A shaking sieve is driven by two rods, each with a sealed 6204 ball bearing (20 x 47 x 14 mm) in its end. An M10 screw fixes the bearing's inner ring to the sieve's side plate. We need the piece that fills the space between screw and ring, two to a bearing, one from each side: 480 a year.

The bearing must sit in the middle of a 19 mm space between the side plate and a large washer. Only the inner ring may be touched; it is about 28 mm across at its face, and the seal begins there. The rod pushes and pulls with up to 1.4 kN, 505 times a minute, among wet, salty sand.

The screw must clamp the ring hard, or 505 load cycles a minute will work it loose. So each bush is a short spigot with a collar. The collar is 2.5 mm thick; two of them and the 14 mm ring fill the 19 mm exactly and put the bearing in the middle.

The spigots are 6.8 mm long. Two make 13.6 mm, so they never meet inside the 14 mm ring, and all of the screw's force goes through the collars into the ring. The spigot is 19.98 mm across and slides in by hand, with a small chamfer to lead. The 27 mm collar stays on the ring's face and off the seal. The bore is 10.2 mm for the M10 screw.

At 1.4 kN the spigots see only 5 N/mm², so I choose 304 for the salt. It is turned and parted off the bar, then faced.

CAD program (CadQuery, mm):

```python
"""Wrist bush. Two of them clamp the inner ring of a 6204 bearing to the sieve's cheek."""

import cadquery as cq

SLIP = 0.04
B6204 = (20, 47, 14)  # the sealed bearing's bore, outside and width
BUSH_SLEEVE = (10, 24, 19)
WRIST_COLLAR_D, WRIST_COLLAR_L, WRIST_SPIGOT_L, FOOT_HOLE = 27, (BUSH_SLEEVE[2] - B6204[2]) / 2, 6.8, 10.2

bush = (
    cq.Workplane("XY")
    .circle((B6204[0] - SLIP / 2) / 2)
    .extrude(WRIST_SPIGOT_L)
    .faces(">Z")
    .edges()
    .chamfer(0.5)
)
collar = cq.Workplane("XY").circle(WRIST_COLLAR_D / 2).extrude(-WRIST_COLLAR_L)
bush = bush.union(collar).faces(">Z").workplane(origin=(0, 0, 0)).hole(FOOT_HOLE)

result = bush
```
